- End plate of a small electric gripper: carries one end of the lead screw and closes the belt room.
- Datum: lead screw axis; y toward the motor.
- Gripper body: flat face 44 mm wide, from y −28 to 38, cut by a jaw slot 30 mm wide up to y −23.5. An open jaw stands 0.5 mm behind the face there. Opening to cover: 24 mm wide, y −10 to 29. M3 threads at x ±12.5, y −5.5 and 30.5.
- Lead screw: 3 × 7 × 3 mm ball bearing, flush with the body's face.
- Belt pull on the screw: about 20 N toward the motor.
- Motor screws lie behind the plate at x ±8.5, y 17, and move ±0.8 mm along y with the belt's adjustment. A 2 mm hexagon key must reach them with the plate on; the openings must close afterwards.
- Indoors; 1,000 a year.

The bearing sets the thickness. It takes 3 mm and its inner ring needs 0.4 mm of relief behind it, so a 4.5 mm plate leaves 1.1 mm closed over the screw's end. I mill it from 6061 flat bar, bearing seat first, and anodise it.

The bearing's seat is 7.02 mm, a slip fit for retaining compound, which spares the thin ring a press fit.

The plate is 34 × 65 mm, inside the outline of the body's flat and well over the opening. Its lower edge spans the jaw slot, 0.5 mm clear of the open jaw. Four M3 button heads sink 1.7 mm, so nothing stands out.

Two M5 threaded holes lie over the motor's screws. The key is 2.3 mm across its corners and moves 1.6 mm in all, 3.9 mm together, which passes the thread's 4.1 mm core. Once the belt is tight and the motor locked, short set screws plug both holes.

CAD program (build123d, mm):

```python
"""Hand belt plate. The lead screw's axis is at x = 0, y = -42; y runs toward the motor, and z = 0 is the face on the gripper's body."""

import math
from collections import namedtuple
from build123d import *

def cos(degrees):
    return math.cos(math.radians(degrees))


def tan(degrees):
    return math.tan(math.radians(degrees))


def polar(radius, degrees, about=(0, 0)):
    return about[0] + radius * cos(degrees), about[1] + radius * cos(degrees - 90)


def ring(diameter, count, start=0, about=(0, 0)):
    return [polar(diameter / 2, start + 360 * k / count, about) for k in range(count)]


def grid(xs, ys):
    return [(x, y) for x in xs for y in ys]


def span(belt):
    """The distance between the pulleys of an endless belt."""
    straight = (belt.teeth - (belt.driven + belt.driver) / 2) * belt.pitch
    step = (belt.driven - belt.driver) * belt.pitch / math.tau
    return (straight + math.sqrt(straight**2 - 8 * step**2)) / 4


LEAD_IN = 0.5
BOND = 0.02  # play for retaining compound round the bearing's thin outer ring
PITCH = {3: 0.5, 4: 0.7, 5: 0.8, 6: 1, 8: 1.25, 9: 0.75, 10: 1.5}
CLEAR = {3: 3.4, 4: 4.5, 5: 5.5, 6: 6.6, 8: 9}
EDGE_BREAK, SLOT_FLARE = 0.3, 30  # bevel round the mouth of a pin's slot, and its angle; this plate has no such slot
Belt = namedtuple("Belt", "pitch teeth driven driver")
HAND_BELT = Belt(2, 37, 20, 20)
SCREW_BEARING = (3, 7, 3)
HAND_TOP = -4
HAND_FOOT = -70
HAND_PLATE, HAND_PLATE_T, HAND_PLATE_ROWS = (34, 65), 4.5, (-11.5, -47.5)
BELT_PLATE_SCREWS = grid((-12.5, 12.5), HAND_PLATE_ROWS)
LEAD_SCREW_Z = -42
HAND_MOTOR_Z = LEAD_SCREW_Z + span(HAND_BELT)
HAND_MOTOR_SCREWS = ring(17, 2)
KEY_HOLE = 5
WORLD, FLIP = Location(), Rot(180, 0, 0)


def rounded_rectangle(length, width, radius, at=(0, 0)):
    with BuildSketch() as outline:
        with Locations(at):
            RectangleRounded(length, width, radius)
    return outline.sketch


def prism(outline, z0, z1, draft=0, plane=Plane.XY):
    """The outline drawn from z0 to z1, narrowing by the draft as it goes."""
    solids = []
    for face in outline.faces():
        solid = Solid.extrude(plane.offset(z0) * face, plane.z_dir * (z1 - z0))
        walls = [f for f in solid.faces() if abs(f.normal_at().dot(plane.z_dir)) < 0.5]
        solids.append(solid.draft(walls, plane.offset(z0), draft if z1 > z0 else -draft) if draft else solid)
    return Part(solids)


Cut = namedtuple("Cut", "name kind d at z0 z1 plane", defaults=[Plane.XY])


def hole_profile(cut):
    """Radius and depth along a round feature, from its mouth."""
    r, depth = cut.d / 2, abs(cut.z1 - cut.z0)
    if cut.kind == "tap":
        core = r - PITCH[cut.d] / 2
        return [(r, 0), (r, depth), (core, depth), (core, depth + 2 * PITCH[cut.d])]
    if cut.kind == "seat":
        return [(r + LEAD_IN, 0), (r, LEAD_IN), (r, depth)]
    if cut.kind == "ream":
        return [(r + 0.3, 0), (r, 0.3), (r, depth), (r - 0.1, depth), (r - 0.1, depth + 0.6)]
    return [(r, 0), (r, depth)]


def turned(profile):
    """A body of revolution about Z from its corners (radius, z)."""
    with BuildPart() as body:
        with BuildSketch(Plane.XZ):
            Polygon(*profile, align=None)
        revolve(axis=Axis.Z)
    return body.part


def on(frame, points, z=0, flip=False, turn=0):
    """Places at points of a frame, at height z, turned about and, if flipped, facing down its Z."""
    frame = frame.location if isinstance(frame, Plane) else frame
    return [frame * Pos(x, y, z) * Rot(0, 0, turn) * (FLIP if flip else WORLD) for x, y in points]


def track_outline(cut):
    centre, radius, first, last = cut.at
    with BuildSketch() as track:
        if last - first == 360:
            with Locations(centre):
                Circle(radius + cut.d / 2)
                Circle(radius - cut.d / 2, mode=Mode.SUBTRACT)
        else:
            SlotArc(Edge.make_three_point_arc(*(polar(radius, a, centre) for a in (first, (first + last) / 2, last))), cut.d)
    return track.sketch


def slot_mouth(cut):
    with BuildSketch() as mouth:
        add(cut.at)
        offset(amount=EDGE_BREAK)
    return mouth.sketch


def machine(cuts):
    """Cuts the features from the part that is being built."""
    for cut in cuts:
        if cut.kind == "slot":
            add(prism(slot_mouth(cut), cut.z0, cut.z0 + math.copysign(EDGE_BREAK / tan(SLOT_FLARE), cut.z1 - cut.z0), SLOT_FLARE, cut.plane), mode=Mode.SUBTRACT)
        if cut.kind in ("pocket", "slot", "track"):
            add(prism(track_outline(cut) if cut.kind == "track" else cut.at, cut.z0, cut.z1, plane=cut.plane), mode=Mode.SUBTRACT)
        else:
            profile = hole_profile(cut)
            tool = turned([(0, 0), *profile, (0, profile[-1][1])])
            with Locations(*on(cut.plane, cut.at, cut.z0, cut.z1 < cut.z0)):
                add(tool, mode=Mode.SUBTRACT)


def shifted(points, dx=0, dy=0):
    return [(x + dx, y + dy) for x, y in points]


LEAD_SCREW_AT = [(0, LEAD_SCREW_Z)]
HAND_MOTOR_FIXINGS = shifted(HAND_MOTOR_SCREWS, 0, HAND_MOTOR_Z)


def hand_plate_outline():
    return rounded_rectangle(*HAND_PLATE, 2, (0, (HAND_TOP + HAND_FOOT) / 2))


HAND_PLATE_SEAT = HAND_PLATE_T - 1.7


def hand_plate_cuts(screws):
    return [
        Cut("bearing seat", "seat", SCREW_BEARING[1] + BOND, LEAD_SCREW_AT, 0, SCREW_BEARING[2]),
        Cut("inner ring relief", "sink", 5.5, LEAD_SCREW_AT, SCREW_BEARING[2], SCREW_BEARING[2] + 0.4),
        Cut("screws", "drill", CLEAR[3], screws, 0, HAND_PLATE_T),
        Cut("screw heads", "sink", 6, screws, HAND_PLATE_T, HAND_PLATE_SEAT),
    ]


BELT_PLATE_CUTS = [*hand_plate_cuts(BELT_PLATE_SCREWS), Cut("key holes", "tap through", KEY_HOLE, HAND_MOTOR_FIXINGS, 0, HAND_PLATE_T)]
blank = hand_plate_outline()
thickness = HAND_PLATE_T
cuts = BELT_PLATE_CUTS
edge = 0

with BuildPart() as part:
    extrude(blank, thickness, dir=(0, 0, 1))
    if edge:
        chamfer([e for face in part.faces().filter_by(Plane.XY) for e in face.outer_wire().edges()], edge)
    machine(cuts)

result = part.part
```
